Design the carrier for an unmanned aircraft's flight electronics. It rides on four wire rope isolators with M4 studs, at the corners of a rectangle 262 long and 96 wide. Take the rectangle's centre as datum, x forward, y left, in mm.

It carries, from above:
- autopilot, 84 x 46, at (-73, 27), and main radio, same size, at (-73, -27): M3 screws 46.5 fore and aft of each centre
- backup radio, 62 x 46 at most, at (21, 27), and video encoder, same, at (21, -27): M3 screws 35.5 fore and aft
- a circuit board at (95, 0) on four M3 studs at ±25, ±23 from its centre
- a charging socket for a 12.2 hole at (83, 44)

Box feet are 3 thick. The loaded carrier, about 0.58 kg, must lift out through an opening 289 by 116. Launch is 12 g. We build 60 aircraft a year, one carrier in each.

At 12 g the load is only 0.58 × 118 = 68 N, so the opening and the threads decide the shape more than strength does.

The tray is a flat plate of 6061-T6, 278 x 110 x 3 mm, cut by laser. That leaves 3 mm each side and 11 mm of length to spare in the opening. It also leaves 7 mm of metal from the centres of the isolator holes to the long edges. Those four holes are 4.5 mm, for the M4 studs.

The boxes' screws and the board's studs go into M3 threads tapped in the plate. The 3 mm gives six turns, and nobody has to hold a nut underneath.

Under each box is a window 32 mm wide and 12 mm shorter than the box. The four windows take out about 60 g, and the box feet still land on solid plate. The corners are rounded to 6 mm, so that they don't catch on the way out.

The model, in build123d:

```python
"""Tray. Its x is the aircraft's: the brief's datum lies at x = 1389, y = 0. The underside is at z = 0."""

from collections import namedtuple
from build123d import *

X, Y, Z = Vector(1, 0, 0), Vector(0, 1, 0), Vector(0, 0, 1)
CUT = Mode.SUBTRACT
PITCH = {2: 0.4, 2.5: 0.45, 3: 0.5, 4: 0.7, 5: 0.8, 6: 1, 10: 1.5}
CLEAR = {2: 2.4, 3: 3.4, 4: 4.5, 5: 5.5, 6: 6.6}
SOCKET_HOLE = 12.2
TRAY_T = 3
TRAY_POSTS = [(x, y) for x in (1258, 1520) for y in (-48, 48)]
RECOVERY_BOARD = (60, 56)
RECOVERY_BOARD_X = 1484
BOARD_EDGE = 5
BOXES = {"Autopilot": (84, 46, 22), "Main radio": (84, 46, 20), "Backup radio": (62, 44, 16), "Video encoder": (62, 44, 14),
         "Engine controller": (50, 44, 18), "Fuel pump": (64, 26, 28), "Ignition module": (54, 32, 22), "Fuel filter": (40, 18, 18),
         "Header tank": (70, 34, 36), "Lift pump": (40, 18, 22), "Junction block": (40, 18, 14), "Gimbal controller": (72, 80, 76)}
EAR = {**dict.fromkeys(BOXES, 4.5), "Ignition module": 7}
ON_TRAY = {"Autopilot": (1316, 27), "Main radio": (1316, -27), "Backup radio": (1410, 27), "Video encoder": (1410, -27)}
CHARGE_AT = (1472, 44)
Bore = namedtuple("Bore", "at along d depth tapped reamed", defaults=(False, False))


def facing(at, normal, x_dir=None):
    """The place whose z is that normal."""
    normal = Vector(normal).normalized()
    x_dir = Vector(x_dir) if x_dir is not None else X if abs(normal.X) < 0.9 else Y
    return Location(Plane(Vector(at), x_dir - normal * x_dir.dot(normal), normal))


def drill(bores):
    """Drilled holes with their points; a tapped one is drilled three pitches deeper than its thread."""
    cutters = []
    for at, along, d, depth, tapped, _ in bores:
        core, deep = (d - PITCH[d], depth + 3 * PITCH[d]) if tapped else (d, depth)
        outline = [(0, 0), (d / 2, 0), *([(d / 2, depth)] + [(core / 2, depth)]) * tapped, (core / 2, deep), (0, deep + 0.3 * core)]
        section = Face(Wire.make_polygon([(r, 0, z) for r, z in outline]))
        cutters.append(Solid.revolve(section, 360, Axis.Z).moved(facing(at, along)))
    if cutters:
        add(cutters, mode=CUT)


def polygon(corners, radius=0):
    face = Face(Wire.make_polygon([(*c, 0) for c in corners]))
    face = face if face.normal_at().Z > 0 else -face
    return face.fillet_2d(radius, face.vertices()) if radius else face


def oblong(x0, x1, half, radius):
    return polygon([(x0, -half), (x1, -half), (x1, half), (x0, half)], radius)


def plate(outline, thickness, holes=(), windows=(), bores=()):
    """A flat piece with round holes (x, y, d), windows and drilled holes."""
    with BuildPart() as piece:
        with BuildSketch():
            add(outline)
            for window in windows:
                add(window, mode=CUT)
            for x, y, d in holes:
                with Locations((x, y)):
                    Circle(d / 2, mode=CUT)
        extrude(amount=thickness, dir=Z)
        drill(bores)
    return piece.part


def through(places, d, thickness, tapped=False, reamed=False):
    """Holes down through a flat piece."""
    return [Bore((x, y, thickness), -Z, d, thickness + (2.5 * PITCH[d] if tapped else 1), tapped, reamed) for x, y in places]


def ears(name, x, y, upright=False):
    reach = BOXES[name][0] / 2 + EAR[name]
    return [(x, y + d) if upright else (x + d, y) for d in (-reach, reach)]


def board_holes(size):
    return [(a * (size[0] / 2 - BOARD_EDGE), b * (size[1] / 2 - BOARD_EDGE)) for a in ((-1, 0, 1) if size[0] > 100 else (-1, 1)) for b in (-1, 1)]


def tray_bores():
    places = [at for name, (x, y) in ON_TRAY.items() for at in ears(name, x, y)]
    return through(places + [(RECOVERY_BOARD_X + x, y) for x, y in board_holes(RECOVERY_BOARD)], 3, TRAY_T, tapped=True)


windows = [Pos(x, y) * oblong(6 - BOXES[name][0] / 2, BOXES[name][0] / 2 - 6, 16, 6) for name, (x, y) in ON_TRAY.items()]

result = plate(oblong(1250, 1528, 55, 6), TRAY_T, [*((x, y, CLEAR[4]) for x, y in TRAY_POSTS), (*CHARGE_AT, SOCKET_HOLE)], windows, tray_bores())
```
